- Links the front and rear end rails on each side of a rack support whose depth is set once, anywhere from 503 to 953 mm.
- Needed: 6,000 a year, one for each side of 3,000 supports.
- Datum: x outward from this piece's inner face; z from 8.1 below the rack-unit boundary.
- Front rail: web face at x −0.2, lip underside z 93.5.
- Rear rail: web face at x 1.7, lip top z 91; its lower bend begins at z 8.
- M5 clamping screws pass through in rows z 21, 41, 61, 81, at whatever depth is set.
- At 503 it must take screws 359 mm apart, within 480 mm of room. At 953 the 400 mm end rails stand 153 mm apart and this piece alone bridges them.
- Load: 113 N·m in the upright plane at mid-span.
- Dry indoor air; black.

A flat strip fits the 1.9 mm between the two webs: 1.5 mm DC01 with 0.2 mm on each side for powder. An 8 mm outward lip nests between the neighbours' lips with 0.5 mm above and below, and guides the rails while they slide.

Four rows of 5.5 mm slots give stepless setting. Each row is three slots 122 mm long with 9 mm bridges, which keep the strip flat and whole. The slots run to 5.5 mm from the ends, so screws can sit 378 mm apart in a 395 mm piece, enough for the shortest setting.

Through the slots the web alone, without its lip, keeps a second moment of area of about 51,000 mm⁴. At 113 N·m that is about 92 MPa, before local bending between slots. Sideways the strip is weak.

It is symmetric end to end, so one piece turned round serves both sides. Turret punch, one bend, black powder.

The model, in OpenSCAD:

```openscad
// Middle rail.

$fn = 96;

T = 1.5;
R = T;  // inside bend radius
BEND = R + T;
CORNER = 3;
PLAY = 0.5;  // between nested lips and ledges, for two bends' tolerance and two coats of powder
BRACE_HEIGHT = 5;
RAIL_HEIGHT = 88;
REAR_FOOT = BRACE_HEIGHT;  // underside of the ledge
FRONT_FOOT = REAR_FOOT + T + PLAY;
FRONT_TOP = FRONT_FOOT + RAIL_HEIGHT;
MIDDLE_TOP = FRONT_TOP - T - PLAY;
LIP = 8;
ROW_PITCH = 20;
ROW_Z = [for (i = [0:3]) FRONT_FOOT + 14 + ROW_PITCH * i];
MIDDLE_LENGTH = 395;
MIDDLE_FOOT = REAR_FOOT + BEND + PLAY;
SLOT = [122, 5.5];  // run out close to the rail's ends, to reach past both end rails at short depths
SLOT_PITCH = 131;
SLOT_Y = [for (i = [-1:1]) MIDDLE_LENGTH / 2 + SLOT_PITCH * i];

eps = 0.01;

function arc(centre, r, from, to, steps = $fn / 4) =
    [for (i = [0:steps])
        let (a = from + (to - from) * i / steps)
        centre + r * [cos(a), sin(a)]];

// web and outward lip
module profile() {
    // the bend
    centre = [BEND, MIDDLE_TOP - BEND];
    polygon(concat(
        [[0, MIDDLE_FOOT]],
        arc(centre, BEND, 180, 90),
        [[LIP, MIDDLE_TOP], [LIP, MIDDLE_TOP - T]],
        arc(centre, R, 90, 180),
        [[T, MIDDLE_FOOT]]
    ));
}

// cuts through the sheet's thickness, outside a rounded corner at the origin
module corner_cut() {
    translate([0, 0, -eps])
        linear_extrude(T + 2 * eps)
            difference() {
                translate([-eps, -eps]) square(CORNER + eps);
                translate([CORNER, CORNER]) circle(CORNER);
            }
}

module both_ends() {
    children();
    translate([0, MIDDLE_LENGTH, 0]) mirror([0, 1, 0]) children();
}

module rail() {
    difference() {
        translate([0, MIDDLE_LENGTH, 0])
            rotate([90, 0, 0])
                linear_extrude(MIDDLE_LENGTH) profile();

        // the corners that a hand can meet are rounded
        both_ends() {
            translate([0, 0, MIDDLE_FOOT]) rotate([90, 0, 90]) corner_cut();
            translate([LIP, 0, MIDDLE_TOP - T]) mirror([1, 0, 0]) corner_cut();
        }
    }
}

module slot() {
    hull()
        for (side = [-1, 1])
            translate([side * (SLOT[0] - SLOT[1]) / 2, 0]) circle(d = SLOT[1]);
}

module slots() {
    translate([-eps, 0, 0])
        rotate([90, 0, 90])
            linear_extrude(T + 2 * eps)
                for (y = SLOT_Y, z = ROW_Z)
                    translate([y, z]) slot();
}

difference() {
    rail();
    slots();
}
```
